Each end of a drone's box-shaped hull needs a cross-member that holds the two side plates square and carries the end of the top cover. Lift reaches the side plates elsewhere.

Datum: hull centre line, underside of the hull, outer face of this part.
- Side plates: inner faces 264 mm apart. Their screws come from outside, 13.2 mm inward of the datum face: M4 at heights 13 and 37 mm, M3 at 102 mm.
- Belly pan: its upturned tab lies against the inner face. M4 screws pass from outside into the tab's own threads at 52 mm each side of centre, height 15 mm.
- End cover: lies on the outer face. M3 screws at 119 mm each side, height 94 mm.
- The inside cannot be reached with a spanner once the hull is closed.
- Outdoor use, rain; hands touch the edges.
- Quantity: 50 a year.

A shallow channel does all of this in one piece: a web across the hull and a flange along each side plate. I fold it from 1.2 mm 5052-H32, which takes an inside radius equal to its thickness; 6061-T6 would be likely to crack there.

The web is 264 mm wide, to fit between the plates, and 110 mm high, which leaves 8 mm above the top side screws. The flanges are 25 mm deep, so the side screws sit near their middle.

Since no spanner reaches inside, the side and cover holes are sized for self-clinching nuts, 5.4 mm for M4 and 4.2 mm for M3. The two pan holes are plain 4.5 mm clearance, because those threads are in the pan. Cut edges are brushed back 0.2 mm for the hands, and the piece is anodised black.

CAD program (OpenSCAD, mm):

```openscad
// End frame. x runs from the hull's middle out to this end, y across the hull and z up.
// The brief's datum lies at x = 569.2, y = 0, z = 103.

$fn = 96;

LENGTH = 570;  // middle to nose and to tail
SIDE = 134;  // centre line to the outer face of a side frame
BELLY = 103;
FRAME_T = 2;
WEB_T = 1.2;
COVER_T = 0.8;
INSIDE = SIDE - FRAME_T;
END_X = LENGTH - COVER_T;  // outer face of an end frame
END_TOP = 213;
END_SCREWS = [[-52, 118], [52, 118]];  // y, z: end frame to pan
CORNER_SCREWS = [[556, 116], [556, 140]];  // x, z: side frame to end frame
CORNER_TOP_SCREW = [556, 205];
CLEAR_4 = 4.5;  // ISO 273 medium
CLINCH_3 = 4.2;  // holes for self-clinching nuts and stand-offs
CLINCH_4 = 5.4;
BRUSHED_BREAK = 0.2;  // brushed off the cut edges; the holes stay square
FACE_SCREW = [119, 197];
BOTH = [-1, 1];

flange = END_X - 25;
eps = 0.01;

// Plan of the space within the frame's outer face, inset from it; the bends are concentric.
module plan(inset, start) {
    half = INSIDE - inset;
    hull() {
        translate([start, -half]) square([1, 2 * half]);
        for (s = BOTH)
            translate([END_X - 2 * WEB_T, s * (INSIDE - 2 * WEB_T)])
                circle(r = 2 * WEB_T - inset);
    }
}

// The outer faces, with their long edges broken.
module outside() {
    hull() {
        translate([0, 0, BELLY])
            linear_extrude(END_TOP - BELLY)
                plan(BRUSHED_BREAK, flange);
        translate([0, 0, BELLY + BRUSHED_BREAK])
            linear_extrude(END_TOP - BELLY - 2 * BRUSHED_BREAK)
                plan(0, flange + BRUSHED_BREAK);
    }
}

// The space between the flanges, flared where it breaks the inner edges.
module hollow() {
    half = INSIDE - WEB_T;
    mouth = half + BRUSHED_BREAK + eps;
    translate([0, 0, BELLY - eps])
        linear_extrude(END_TOP - BELLY + 2 * eps) {
            plan(WEB_T, flange - eps);
            polygon([
                [flange - eps, -mouth], [flange + BRUSHED_BREAK, -half],
                [flange + BRUSHED_BREAK, half], [flange - eps, mouth]
            ]);
        }
    for (top = [0, 1])
        translate([0, 0, top == 1 ? END_TOP : BELLY])
            mirror([0, 0, top])
                translate([0, 0, -eps])
                    hull() {
                        linear_extrude(BRUSHED_BREAK + eps) plan(WEB_T, flange - eps);
                        linear_extrude(eps) plan(WEB_T - BRUSHED_BREAK, flange - eps);
                    }
}

// Holes along x through the web, at points (y, z).
module holes_across(x, diameter, points, depth = 3) {
    for (p = points)
        translate([x, p[0], p[1]])
            rotate([0, 90, 0])
                cylinder(d = diameter, h = 2 * depth, center = true);
}

// Holes along y through a flange, at points (x, z).
module holes_side(y, diameter, points, depth = 3) {
    for (p = points)
        translate([p[0], y, p[1]])
            rotate([90, 0, 0])
                cylinder(d = diameter, h = 2 * depth, center = true);
}

module end_frame() {
    difference() {
        outside();
        hollow();
        holes_across(END_X, CLEAR_4, END_SCREWS);
        holes_across(END_X, CLINCH_3, [for (s = BOTH) [s * FACE_SCREW[0], FACE_SCREW[1]]]);
        for (s = BOTH) {
            holes_side(s * INSIDE, CLINCH_4, CORNER_SCREWS);
            holes_side(s * INSIDE, CLINCH_3, [CORNER_TOP_SCREW]);
        }
    }
}

end_frame();
```
